Two of these end a robot arm's swing, one for each direction: 2,400 a year. The block sits under the arm and runs into a fixed screw head. Origin: the centre of that head at contact; y points away from it, along the push. Sizes in mm.

- Fixed stop: 16 mm steel head in a urethane sleeve of 19 outside; 5 mm of its height faces the block.
- Behind: a lug on the arm, cast in A356 aluminium, 24 wide and 6 high, with its face at y 25.5.
- Above: the arm's flat underside, with an M3 thread at y 21.
- Below: the base passes 7 mm under the arm.
- Usual load 0.84 kN, taken by the sleeve.
- Runaway: 67 J, to be absorbed within 5 mm of first touch, sleeve included. The block may be ruined; the arm may not.

This block is a fuse, so it should yield at its nose and nowhere else. 6061-T6 yields near 276 MPa. As it sinks in, the steel head presses on up to 16 x 5 mm, so the force levels off near 22 kN, and 67 J / 22 kN gives 3 mm at best, as the force must first build up. With 1.5 mm of sleeve that makes 4.5 mm, inside the 5 mm by a thin margin that a crush test must confirm.

A cradle of 9.5 mm radius fits the sleeve and spreads the everyday load. From there the block widens from 15 to 24 mm, of which 21.5 mm lie flat between the rounded corners, so the lug sees 22,000 / (21.5 x 6) = 171 MPa. A356 bears that only in temper T6, which yields near 200 MPa; as cast it would give way, so the arm's drawing must call for T6. The weakest section behind the crushed nose, at the screw, has about 102 mm² left and 216 MPa, still elastic.

The outline is laser-cut from 6 mm plate, which clears the base by 1 mm. One counterbored hole takes the M3 screw, its head sunk below the surface. The screw only holds the block up; the lug takes the push.

The part in build123d (millimetres):

```python
"""J1 stop block, drawn upside down: z = 0 lies against the arm's underside, and z points down."""

from collections import namedtuple
from build123d import *

CLEAR = {3: 3.4, 4: 4.5, 5: 5.5}
SINK = {3: 6, 4: 7.5, 5: 9}
Stop = namedtuple("Stop", "r m sink_d sink boss_d sleeve_bore sleeve_d overrun")  # overrun: degrees from the end of the working range to the sleeve
J1_STOP = Stop(67, 10, 16.2, 4, 22, 15.7, 19, 0.3)
LUG_H = 6
BLOCK_NOSE, BLOCK_SCREW, BLOCK_HEEL = 7, 21, 25.5  # from the middle of the cradle that takes the sleeve
BLOCK_NOSE_W = 15
BLOCK_HEEL_W = 24
BLOCK_SINK = 3.2


def stop_block_flat():
    """The origin is the middle of the cradle."""
    with BuildSketch() as flat:
        Polygon((-BLOCK_NOSE_W / 2, BLOCK_NOSE), (BLOCK_NOSE_W / 2, BLOCK_NOSE), (BLOCK_HEEL_W / 2, BLOCK_HEEL), (-BLOCK_HEEL_W / 2, BLOCK_HEEL), align=None)
        fillet(flat.vertices().group_by(Axis.Y)[-1], 1)
        Circle(J1_STOP.sleeve_d / 2, mode=Mode.SUBTRACT)
    return flat.sketch


with BuildPart() as block:
    extrude(stop_block_flat(), amount=LUG_H, dir=(0, 0, 1))
    with Locations((0, BLOCK_SCREW, LUG_H)):
        CounterBoreHole(CLEAR[3] / 2, SINK[3] / 2, BLOCK_SINK, LUG_H)

result = block.part
```
